In its splits, a toy robot lands on a pedestal and spins on it. This part is the pedestal's body. Heights are from the floor, on the robot's upright axis, with the pedestal raised; it travels 11 mm down.

- Drive: a steel spindle 3.4 mm across, knurled, its lower end at 48.5. Its flange, with the underside at 60.35, hangs the pedestal on the fork.
- Lift: a nylon fork with its underside at 56.9 and a 3.9 mm slot round the spindle. The robot's weight, up to 3.9 N, comes down through it.
- Guide: a fixed ABS bore of 10.95 mm, from 38.5 to 42.7. The belly begins at 38.5.
- Below: a soft tread ring, 17.35 mm in radius at height 19.3, its top at 20.8; and a disc with its top at 21.3 and two 2.5 mm holes, 8 mm either side of the axis. The ring is held between disc and cone.

It turns at 63 rpm, and a stalled motor twists it with 0.11 N m. 200,000 a year, no upkeep.

This piece slides and turns against ABS and nylon, so it is white acetal. Cone, collar and hub are one moulding, which keeps them in line.

The cone spreads from the collar to a 35 mm rim over the tread ring, with a wall of 1.3 mm at the rim and up to 1.7 mm at the foot of the slope. Six webs inside stiffen it and end at 20.8, where they press on the ring. Two bosses take the disc's screws.

The collar guides the pedestal through its whole travel. It needs draft, and I hold that to 0.55°: 10.8 mm across at the foot, 10.4 at the top. Play in the bore is therefore about 0.2 mm raised, but 0.4 to 0.5 mm lowered, just when the robot spins. That lean is the price of a one-piece moulding.

The hub ends in a 6.2 mm face, 0.05 mm under the fork, and carries the robot. The spindle is pressed 8.35 mm deep into a 3.34 mm bore with a closed floor. The floor sets its height, and the knurl takes the stall.

The part in build123d (millimetres):

```python
"""Pedestal cone. Cone and collar in one: the collar runs in the fixed ABS bore, and its hub carries the nylon fork."""

import math
from build123d import *

LIMB_WALL = 1.3
DRAFT = 1.0
PIN_DRAFT = 0.6
SEAT_DRAFT = 0.55  # on faces that fit or run
LEAD = 0.3
PILOT_D = 1.8
PILOT_L = 6.6
BOSS_D = 4.4
SEAT = 1.3
HIP_UP = 53
PEDESTAL_TOP = 36.5
PEDESTAL_R = 17.5
CONE_LOW = 19.3
DISC_SEAT = 20
DISC_SCREW = 8
COLLAR_D = 10.8  # at its foot
SPINDLE_D = 3.4
SPINDLE_FLANGE = (6.2, 1.2)
SPINDLE_LOW = 48.5
STROKE = 11
LEG_PEG = (7.6, HIP_UP + STROKE / 2)
FORK_T = 3.2


def polar(radius, angle, at=(0, 0)):
    return (at[0] + radius * math.cos(math.radians(angle)), at[1] + radius * math.sin(math.radians(angle)))


HUB_TOP = LEG_PEG[1] - FORK_T / 2 - 0.05


def lean(height, draft=DRAFT):
    return abs(height) * math.tan(math.radians(draft))


def rect(x0, x1, y0, y1, r=0):
    x0, x1 = sorted((x0, x1))
    return [(x0, y0, r), (x1, y0, r), (x1, y1, r), (x0, y1, r)]


def turned(corners, angle, at=(0, 0)):
    return [(*polar(math.hypot(x, y), math.degrees(math.atan2(y, x)) + angle, at), r) for x, y, r in corners]


def bends(corners, inset, z):
    """For each corner of an outline that is moved inward by inset: where its rounding starts, its point, where it ends, and its angle."""
    spots = [Vector(x, y, z) for x, y, _ in corners]
    ways = [(b - a).normalized() for a, b in zip(spots, spots[1:] + spots[:1])]
    spots = [p + Vector(-a.Y - b.Y, a.X + b.X) * (inset / (1 + a.dot(b))) for p, a, b in zip(spots, ways[-1:] + ways, ways)]
    found = []
    for k, (p, a, b, (_, _, r)) in enumerate(zip(spots, ways[-1:] + ways, ways, corners)):
        angle = math.atan2(a.cross(b).Z, a.dot(b))
        room = 0.48 * min((p - spots[k - 1]).length, (p - spots[(k + 1) % len(spots)]).length)
        run = min(max(r - math.copysign(1, angle) * inset, 0.3) * math.tan(abs(angle) / 2), room) if r else 0
        found.append((p - a * run, p, p + b * run, abs(angle) if r else 0))
    return found


def outline(corners, inset=0.0, z=0.0):
    """The closed wire through the corners, moved inward by inset."""
    found, edges = bends(corners, inset, z), []
    for (start, point, end, angle), after in zip(found, found[1:] + found[:1]):
        if angle:
            edges.append(Edge.make_tangent_arc(start, point - start, end))
        edges.append(Edge.make_line(end, after[0]))
    return Wire(edges)


def pad(corners, root, tip, inset=0.0, draft=DRAFT):
    """A prism that has the outline at root and narrows toward tip."""
    return Solid.make_loft([outline(corners, inset, root), outline(corners, inset + lean(tip - root, draft), tip)], ruled=True)


def rib(corners, root, tip, inset=0.0, draft=PIN_DRAFT):
    """A prism that has the outline at tip and thickens toward root."""
    return pad(corners, root, tip, inset - lean(tip - root, draft), draft)


def pin(at, d, root, tip, draft=PIN_DRAFT):
    """A boss, peg or core pin, d across at its tip."""
    plane = Plane((*at[:2], root), z_dir=(0, 0, tip - root))
    if not draft:
        return Solid.make_cylinder(d / 2, abs(tip - root), plane)
    return Solid.make_cone(d / 2 + lean(tip - root, draft), d / 2, abs(tip - root), plane)


def lathed(profile, at=(0, 0)):
    """A solid of revolution about z through the points (radius, z)."""
    return Solid.revolve(Face(Wire.make_polygon([(r, 0, z) for r, z in profile])), 360, Axis.Z).moved(Pos(*at))


def socket(at, d, mouth, end, lead=LEAD, draft=0):
    """A bore with a lead-in at its mouth, d across at its end."""
    r = d / 2 + lean(end - mouth, draft)
    return lathed([(0, mouth), (r + lead, mouth), (r, mouth + math.copysign(lead, end - mouth)), (d / 2, end), (0, end)], at)


def solids_of(found):
    return [s for shape in (found if isinstance(found, list) else [found]) for s in shape.solids()]


def within(features, body):
    """Bosses and ribs, trimmed to a shell."""
    return [s for feature in features for s in solids_of(feature & body)]


def pilot(at, mouth, way=1, length=PILOT_L):
    """The hole for a tapping screw, PILOT_D across at its mouth."""
    return pin(at, PILOT_D - 2 * lean(length, PIN_DRAFT), mouth - 0.1 * way, mouth + length * way)


def cone_form(wall=0.0):
    side = [(PEDESTAL_R - wall, CONE_LOW - wall), (PEDESTAL_R - 0.1 - wall, 21.8 - wall / 2), (16.5 - 1.2 * wall, 22.4 - wall / 2)]
    top = (7.3 - wall / 2, PEDESTAL_TOP - wall)
    with BuildPart() as cone:
        with BuildSketch(Plane.XZ):
            with BuildLine():
                Polyline(top, (0, top[1]), (0, side[0][1]), *side)
                RadiusArc(side[-1], top, -90)
            make_face()
        revolve(axis=Axis.Z)
    return cone.part


COLLAR_TOP = HUB_TOP - 1
COLLAR_TOP_D = COLLAR_D - 2 * lean(COLLAR_TOP - PEDESTAL_TOP, SEAT_DRAFT)


def pedestal_rooms(wall):
    """The hollow of the cone and of its collar."""
    return [cone_form(wall), pin((0, 0), COLLAR_TOP_D - 2 * wall, PEDESTAL_TOP - 3, COLLAR_TOP - wall)]


screws = [(0, s * DISC_SCREW) for s in (1, -1)]
webs = [rib(turned(rect(11.4, PEDESTAL_R, -0.5, 0.5), 60 * k), PEDESTAL_TOP, CONE_LOW + 1.5) for k in range(6)]
with BuildPart() as cone:
    add([cone_form(), pin((0, 0), COLLAR_TOP_D, PEDESTAL_TOP, COLLAR_TOP, SEAT_DRAFT), pin((0, 0), SPINDLE_FLANGE[0], COLLAR_TOP, HUB_TOP)])
    add(pedestal_rooms(LIMB_WALL), mode=Mode.SUBTRACT)
    add(within([*(pin(at, BOSS_D, PEDESTAL_TOP, DISC_SEAT + SEAT) for at in screws), *webs], cone_form(LIMB_WALL / 2)))
    add(pin((0, 0), SPINDLE_D + 2.4, COLLAR_TOP, SPINDLE_LOW - 1.2))
    add([socket((0, 0), SPINDLE_D - 0.06, HUB_TOP, SPINDLE_LOW), *(pilot(at, DISC_SEAT + SEAT, 1, 8) for at in screws)], mode=Mode.SUBTRACT)

result = cone.part
```
